Each driven wheel of a sand rover needs a part that joins it to its axle. Take the outer end of a hardened ring on the axle, 20 mm across, as zero, with outward positive. The axle beyond it is 12 mm in diameter, ends at 20.5 mm, has an M5 thread in its end, and carries a 4 x 4 x 16 mm key centred at 10.5 mm.

The wheel's web seats at 11 mm. It has a 20.2 mm bore and four 5.5 mm holes on a 32 mm circle; web and clamping ring together are 7 mm thick. A fixed bearing housing, 42 mm across, ends at -3 mm with a shaft seal in its mouth, which flying sand should not reach.

Worst loads are 8 N m of torque, 118 N of weight, and 67 N sideways at the tyre's 95 mm radius. The yearly need is 160.

Torque comes in through the key, so its contact settles the material. 8 N m at 6 mm radius is 1.33 kN on 1.5 x 12 mm of keyway, or 74 MPa, which 6061-T6 carries easily. The hub is turned from bar, its keyway is broached, and it is anodised.

The reamed bore and the face that bears on the ring are cut in one chucking, so the hub sits square on the axle. The spigot and the wheel's seat face the other way, so they are finished on a mandrel in that bore, and the wheel runs true. The hub is 21 mm long from that face, 0.5 mm more than the axle, so a washer under the end screw clamps the hub and not the axle.

A 20 mm spigot centres the wheel and stands 3 mm proud of the clamped stack. The 50 mm flange is 11 mm thick and gives the four M5 threads more than two diameters of depth.

Toward the housing, an 8 mm skirt with a 44 mm bore overlaps it by 5 mm with 1 mm of radial room. Sand has to turn twice to reach the seal.

The part in build123d (millimetres):

```python
"""Hub. z = 0 bears on the seal's ring."""

import math
from build123d import *

WHEEL_PCD = 32
WHEEL_SPIGOT = 20
BEARING_W = 9
INNER_Z = 16
SPACER_L = 12
OUTER_Z = INNER_Z + BEARING_W + SPACER_L
SHOULDER_Z = OUTER_Z + BEARING_W
SEAL_RING_L = 13
STUB_D, HUB_Z, HUB_FACE_Z, HUB_END = 12, SHOULDER_Z + SEAL_RING_L, 70, 80
HUB_D, SKIRT_BORE, SKIRT_L, HUB_EDGE = 50, 44, 8, 0.3
KEY_W = 4
KEY_HUB = 1.8
LEAD_IN = 0.5


def bolt_circle(pcd, count=4, start=45):
    return [(pcd / 2 * math.cos(a), pcd / 2 * math.sin(a)) for a in (math.radians(start + k * 360 / count) for k in range(count))]


def outline(points, radius=0):
    """A closed outline with rounded corners."""
    with BuildSketch() as sketch:
        with BuildLine():
            Polyline(*points, close=True)
        make_face()
        if radius:
            fillet(sketch.vertices(), radius)
    return sketch.sketch


def ring_edges(part, d, z):
    """The round edges of that diameter at that height."""
    return [e for e in part.edges().filter_by(GeomType.CIRCLE) if abs(2 * e.radius - d) < 0.01 and (e.arc_center - Vector(0, 0, z)).length < 0.01]


face, end = HUB_FACE_Z - HUB_Z, HUB_END - HUB_Z
with BuildPart() as hub:
    with BuildSketch(Plane.XZ):
        add(outline([(STUB_D / 2, 0), (SKIRT_BORE / 2, 0), (SKIRT_BORE / 2, -SKIRT_L), (HUB_D / 2, -SKIRT_L), (HUB_D / 2, face),
                     (WHEEL_SPIGOT / 2, face), (WHEEL_SPIGOT / 2, end), (STUB_D / 2, end)]))
    revolve(axis=Axis.Z)
    for d, z in ((SKIRT_BORE, -SKIRT_L), (HUB_D, -SKIRT_L), (HUB_D, face), (WHEEL_SPIGOT, end)):
        chamfer(ring_edges(hub, d, z), LEAD_IN)
    chamfer(ring_edges(hub, STUB_D, 0), HUB_EDGE)
    Box(STUB_D / 2 + KEY_HUB, KEY_W, end, align=(Align.MIN, Align.CENTER, Align.MIN), mode=Mode.SUBTRACT)
    with Locations(*bolt_circle(WHEEL_PCD)):
        Hole(2.5)  # M5

result = hub.part
```
